- Lets the light out of a sealed underwater lamp and keeps 15 bar of water from its LED.
- Datum: the ledge that it rests on, z = 0, z toward the water.
- Housing: bore 40 mm, from the ledge to its front face at z = 10. The ledge's opening is 36 mm.
- Retainer: a fixed lip at z = 10 with a 37 mm opening. It only holds the window when dry.
- Seal: one O-ring, 36 x 2 mm, against the 40 mm bore.
- An 18 W LED and its reflector sit behind the ledge.
- Sea and fresh water, 0 to 30 °C.
- 120 a year.

Water pushes this disc onto its ledge with 1.5 x 1,257 mm² = 1.9 kN, so thickness comes first. At 10 mm it fills the space to the retainer. Across the 36 mm opening it bends to 1.24 x 1.5 x (18/10)² = 6 MPa, modest for acrylic.

The O-ring sits in a groove in the rim, which leaves both faces flat and clear. The groove's root is 36.8 mm, so the 2 mm cord is squeezed to 1.6 mm, or 20%. It starts 3.5 mm above the ledge. The rim under it must pass the load to the ledge, and shears at 1,885 / (π x 36.8 x 3.5) = 4.7 MPa.

The disc is 39.85 mm across and slides into the bore. Chamfers of 0.4 mm keep its edges from chipping. It is turned from cast acrylic, groove included, and its two faces are polished.

CAD program (CadQuery, mm):

```python
"""Lamp window. Here the ledge lies at z = 56, not 0; z still runs toward the water."""

import cadquery as cq


def groove_section(root, start, width):
    return cq.Workplane("XY", origin=(0, 0, start)).circle(root / 2 + 5).circle(root / 2).extrude(width)


LAMP_L = 66
WINDOW_D, WINDOW_T = 40, 10
WINDOW_Z = LAMP_L - WINDOW_T
WINDOW_GROOVE = (36.8, WINDOW_Z + 3.5, 2.65)

window = (
    cq.Workplane("XY", origin=(0, 0, WINDOW_Z))
    .circle((WINDOW_D - 0.15) / 2)
    .extrude(WINDOW_T)
    .edges("%CIRCLE")
    .chamfer(0.4)
    .cut(groove_section(*WINDOW_GROOVE))
)

result = window
```
